- Job: hold a magnetic angle sensor over the end of a joint's shaft and cover it. The same cap serves knee and ankle, so 20 are needed a year.
- Datum: shaft axis on the outer face of the fork's cheek, z outward.
- Cheek: 26 mm hole on the axis, free to 1.6 mm deep except for the ankle's bearing bush, 19 mm across, which stands in its middle up to z = 0; two M2.5 threads at (±5, 18.5).
- Magnet: 6 mm across, its face at z = 0, in a rotating holder 13 mm across.
- Sensor: disc 20 mm across and 1.6 thick, chip 1.2 proud toward the magnet, and a tab 3 mm wide reaching 13 mm from the centre toward the threads. It wants 1 to 2 mm of air to the magnet.
- Its lead, 2.4 mm thick at the knee and 1.6 at the ankle, leaves on the tab's side.
- Outermost point of the leg at the knee, so it gets knocked.

A sensor off the shaft's axis reads a false angle, so the cap centres itself: a spigot of 25.96 mm enters the 26 mm hole by 1.5 mm. The sensor's room, 20.1 mm across, is bored in the same setting. It ends at z 4.5, which puts the chip's face at 1.7 mm from the magnet.

Aluminium doesn't disturb the magnet's field, and 2 mm of it over the sensor takes knocks. I mill it from 7075. A way 3.2 mm wide takes the tab, which sets the sensor to within a degree, and leads the cable out between the two screws. Glue between the disc's back and the room's end then keeps the sensor from turning and from dropping onto the magnet. The M2.5 heads sit in counterbores with 3 mm under them. The cap stands 6.5 mm out from the cheek, with the outer edge rounded to R4 so that clothing slides over it.

The part in CadQuery (millimetres):

```python
"""Sensor cap for knee and ankle. Its spigot centres it in the cheek; the sensor fits its room closely, with its tab in the cable way."""

from math import asin, atan2, cos, degrees, dist, radians, sin
import cadquery as cq

SLIP = 0.04
LEAD_IN = 0.3
CLEAR = {2: 2.2, 2.5: 2.9, 3: 3.4, 4: 4.5, 5: 5.5, 6: 6.6}
CHEEK_HOLE = 26


def polar(r, angle, about=(0, 0)):
    return about[0] + r * cos(radians(angle)), about[1] + r * sin(radians(angle))


class CAP:
    outline = [(0, 0, 16), (5, 19, 4.5), (-5, 19, 4.5)]
    h = 6.5
    round = 4
    room_d = 20.1
    room_h = 4.5
    spigot = 1.5
    screws = [(5, 18.5), (-5, 18.5)]
    seat = 3
    way = 3.2
    way_out = 16


def loop(circles):
    """The outline of a band that runs anticlockwise round circles (x, y, r)."""
    normals = [degrees(atan2(b[1] - a[1], b[0] - a[0]) + asin((a[2] - b[2]) / dist(a[:2], b[:2]))) - 90
               for a, b in zip(circles, circles[1:] + circles[:1])]
    outline = cq.Workplane("XY").moveTo(*polar(circles[-1][2], normals[-1], circles[-1]))
    for k, (x, y, r) in enumerate(circles):
        arrives, leaves = normals[k - 1], normals[k]
        sweep = (leaves - arrives) % 360
        outline = (
            outline.lineTo(*polar(r, arrives, (x, y)))
            .threePointArc(polar(r, arrives + sweep / 2, (x, y)), polar(r, arrives + sweep, (x, y)))
        )
    return outline.close()


body = loop(CAP.outline).extrude(CAP.h).faces(">Z").edges().fillet(CAP.round)
spigot = cq.Workplane("XY").circle((CHEEK_HOLE - SLIP) / 2).extrude(-CAP.spigot)
room = (
    cq.Workplane("XY", origin=(0, 0, -CAP.spigot))
    .circle(CAP.room_d / 2)
    .extrude(CAP.spigot + CAP.room_h)
)
way = (
    cq.Workplane("XY", origin=(0, 0, -CAP.spigot))
    .box(CAP.way, 30, CAP.spigot + CAP.room_h, centered=(True, False, False))
)
way_out = (
    cq.Workplane("XY", origin=(0, CAP.way_out, 0))
    .box(CAP.way, 30 - CAP.way_out, CAP.h, centered=(True, False, False))
    .edges("|Z")
    .fillet(1.5)
)

result = (
    body.union(spigot)
    .cut(room)
    .faces("<Z")
    .edges(cq.selectors.RadiusNthSelector(0))
    .chamfer(LEAD_IN)
    .cut(way)
    .cut(way_out)
    .faces(">Z")
    .workplane(origin=(0, 0, CAP.h))
    .pushPoints(CAP.screws)
    .cboreHole(CLEAR[2.5], 5, CAP.h - CAP.seat, CAP.h)
)
```
